Fixed body of a small vertical focusing stage; a carriage slides in front of it. Datum: x from the centre line, z from mid-height, d forward from the column face (mm).

- Column: M3 at x ±35, z ±35, screwed from the front.
- Two 84 mm rails: floor d 12, shoulders x −19.5 and 24.8; M2.5 at x −21.8 and 27.1, z 0, ±15, ±30.
- Carriage, moving ±13.5: reaches back to d 12 outside the rails, d 18.3 between them.
- Magnet track: x −15 to 10, d 4 to 21.
- Coil holder: floor d 3, side x 20; M2 at x 15.5, z −13, 4.5, 22.
- Readhead 15.5 × 10 × 35: side x −26; M2.5 at d 7.5, z ±11.5. Its 4 mm lead runs down at x −28.5, d 4.3, under a strap at z −24.2.
- Bracket: side x 41.5; M3 at d 5, z ±30; 0.8 × 70 lip at d 2.
- Bumpers: faces z −11.5 and 20.5, x −18, d 21; 280 N. They lie in a pocket in the carriage's back, x −21.5 to −14.5, floor d 23.5.
- Accessories: M2.5 in the top end at x ±28, d 5.
- 300 a year.

Both rails must lie parallel, so their floors and shoulders are ground last, in one set-up. The rest is milled from 6061-T6 plate and stress relieved first, which suits 300 a year without a die.

Two ribs, 3.5 and 4.8 mm thick, form the shoulders. The channel between them is 36 mm wide and leaves a 2.7 mm web, with 1 mm of air behind the magnet track. The side wings are 10 mm thick and stay clear of the carriage. The back is relieved by 0.3 mm over the middle 40.5 mm, so the base bears on two outer lands.

A post on the left rib, 3.5 × 5 mm in section, meets the bumpers. With 280 N at 3 mm from its root, it sees 280 × 3 / 14.6 = 58 MPa, far below the alloy's yield.

The readhead sits in an open notch in the left wing and comes out without disturbing the rails. A 1 mm rebate in the right back edge locates the bracket's lip.

CAD program (CadQuery, mm):

```python
"""Base. x and z are the brief's; y runs backward, with the column face at y = 25, so y = 25 - d."""

import cadquery as cq

WIDTH, LENGTH, THICK = 83, 84, 25
SIDE, END = WIDTH / 2, LENGTH / 2
RELIEF_W, RELIEF = 40.5, 0.3  # between the mounting lands, at the back
OUTER_SQUARE = 70
GUIDE_L, GUIDE_R, GUIDE_Y = -25.5, 30.8, 10  # roller centre lines
RAIL = 6
RAIL_HOLE = 3.7
RAIL_FRONT, RAIL_BACK = GUIDE_Y - RAIL / 2, GUIDE_Y + RAIL / 2
RAIL_Z = [15 * i for i in range(-2, 3)]
POLE = 10.5
COIL_RISE = 4.5
COIL_PITCH = 5 * POLE / 3  # three coils to five poles; the middle one is connected the other way round
COIL_Y = [COIL_PITCH * i for i in (-1, 0, 1)]
HOLDER_W = 9
SQUEEZE, BEAD, BEAD_W = 0.1, 0.3, 0.5  # the strap seats on metal; a bead across the lead's groove bites into the jacket
END_HOLE_X = 28
WING_Y, FLOOR_Y, CHANNEL_L, CHANNEL_R = 15, 22, -16, 20
WING_MID = (WING_Y + THICK) / 2
SEAT_Y, SEAT_W, SEAT_L, SEAT_R = 23, 1, 78, 2.8  # a rebate in the base's back edge lines the bracket up
STOP_Z, STOP_L, STOP_TOP = 4.5, 5, 1.8
HEAD_W = 15.5
HEAD_SCREW_Y = 17.5
HEAD_SCREW_Z = 11.5
BAY_L, BAY_R = 40.6, 2.8
LEAD_X = -28.5
LEAD_Y = 20.7
LEAD_D = 4
STRAP_Z = -24.2
STRAP_PITCH = 10
STRAP_POCKET = 6
LEAD_FLOOR, STRAP_Y = [LEAD_Y + s * (LEAD_D - SQUEEZE) / 2 for s in (-1, 1)]
PLAY = 0.2
WEB_SCREW_Z = 30
BASE_STEPS = [
    ("motor channel", CHANNEL_L, CHANNEL_R, FLOOR_Y),
    ("left rail seat", -SIDE, GUIDE_L + RAIL, RAIL_BACK),
    ("left wing", -SIDE, GUIDE_L, WING_Y),
    ("right rail seat", GUIDE_R - RAIL, SIDE, RAIL_BACK),
    ("right wing", GUIDE_R, SIDE, WING_Y)]
FRONT = (0, -1, 0)
BACK = (0, 1, 0)
LEFT = (-1, 0, 0)
RIGHT = (1, 0, 0)
UP = (0, 0, 1)
PITCH = {1.6: 0.35, 2: 0.4, 2.5: 0.45, 3: 0.5, 4: 0.7, 5: 0.8}
RUN_OUT, BOTH = 2, (-1, 1)  # the drill goes RUN_OUT pitches past the thread


def corners(across, along, y):
    return [(i * across / 2, y, k * along / 2) for i in BOTH for k in BOTH]


BASE_HOLES = {
    "rail screws": dict(face=BACK, places=[(x, THICK, z) for x in (GUIDE_L + RAIL_HOLE, GUIDE_R - RAIL_HOLE)
                                           for z in RAIL_Z],
                        d=2.9, depth=THICK - RAIL_BACK, bore=(5.1, 5.5)),
    "holder screws": dict(face=BACK, places=[(CHANNEL_R - HOLDER_W / 2, THICK - RELIEF, COIL_RISE + y) for y in COIL_Y],
                          d=2.2, depth=THICK - FLOOR_Y, sink=4.5),
    "strap screws": dict(face=BACK, places=[(LEAD_X + s * STRAP_PITCH / 2, STRAP_Y, STRAP_Z) for s in BOTH],
                         d=2, depth=5, tapped=True),
    "mounting": dict(face=FRONT, places=corners(OUTER_SQUARE, OUTER_SQUARE, WING_Y),
                     d=3.4, depth=THICK - WING_Y, bore=(6, 3.3)),
    "readhead": dict(face=LEFT, places=[(HEAD_W - SIDE, HEAD_SCREW_Y, s * HEAD_SCREW_Z) for s in BOTH],
                     d=2.5, depth=5.5, tapped=True),
    "bracket": dict(face=RIGHT, places=[(SIDE, WING_MID, s * WEB_SCREW_Z) for s in BOTH],
                    d=3, depth=6, tapped=True),
    "accessories": dict(face=UP, places=[(s * END_HOLE_X, WING_MID, END) for s in BOTH],
                        d=2.5, depth=5, tapped=True)}


def pilot(d, depth):
    """Diameter and depth of the drill that goes before a tap."""
    return d - PITCH[d], depth + RUN_OUT * PITCH[d]


def drill(part, face, places, d, depth, tapped=False, bore=None, sink=None):
    """Cuts a set of holes in the part."""
    inward = -cq.Vector(*face)
    for p in places:
        start = cq.Vector(*p)
        part = part.cut(cq.Solid.makeCylinder(d / 2, depth, start, inward))
        if tapped:
            pilot_d, pilot_depth = pilot(d, depth)
            part = part.cut(cq.Solid.makeCylinder(pilot_d / 2, pilot_depth, start, inward))
        if bore:
            part = part.cut(cq.Solid.makeCylinder(bore[0] / 2, bore[1], start, inward))
        if sink:
            part = part.cut(cq.Solid.makeCone(sink / 2, 0, sink / 2, start, inward))
    return part


def span(x0, x1, y0, y1, z0=-END, z1=END):
    """A block between limits."""
    return cq.Workplane("XY", origin=(x0, y0, z0)).box(x1 - x0, y1 - y0, z1 - z0, centered=False)


base = span(-SIDE, SIDE, RAIL_FRONT, THICK)
base = base.cut(span(-RELIEF_W / 2, RELIEF_W / 2, THICK - RELIEF, THICK))
for _, x0, x1, floor in BASE_STEPS:
    base = base.cut(span(x0, x1, 0, floor))

# stop post
base = base.union(span(GUIDE_L + RAIL, CHANNEL_L, STOP_TOP, RAIL_FRONT, STOP_Z - STOP_L / 2, STOP_Z + STOP_L / 2))

# seat for the bracket's lip
seat = span(SIDE - SEAT_W, SIDE - SEAT_W + 3 * SEAT_R, SEAT_Y, THICK, -SEAT_L / 2, SEAT_L / 2)
base = base.cut(seat.edges("|Y").fillet(SEAT_R))

# readhead bay
bay = span(-SIDE - HEAD_W, -SIDE + HEAD_W, WING_Y, THICK, -BAY_L / 2, BAY_L / 2)
base = base.cut(bay.edges("|Y").fillet(BAY_R))

# groove for the encoder lead
base = base.cut(span(LEAD_X - (LEAD_D + PLAY) / 2, LEAD_X + (LEAD_D + PLAY) / 2, LEAD_FLOOR, THICK, -END, 0))

# bead under the strap
base = base.union(
    cq.Workplane("XY", origin=(LEAD_X, LEAD_FLOOR, STRAP_Z)).box(LEAD_D + PLAY, 2 * BEAD, BEAD_W))
base = base.cut(
    cq.Workplane("XZ", origin=(LEAD_X, THICK, STRAP_Z))
    .slot2D(STRAP_PITCH + STRAP_POCKET, STRAP_POCKET)
    .extrude(THICK - STRAP_Y))

for holes in BASE_HOLES.values():
    base = drill(base, **holes)

result = base
```
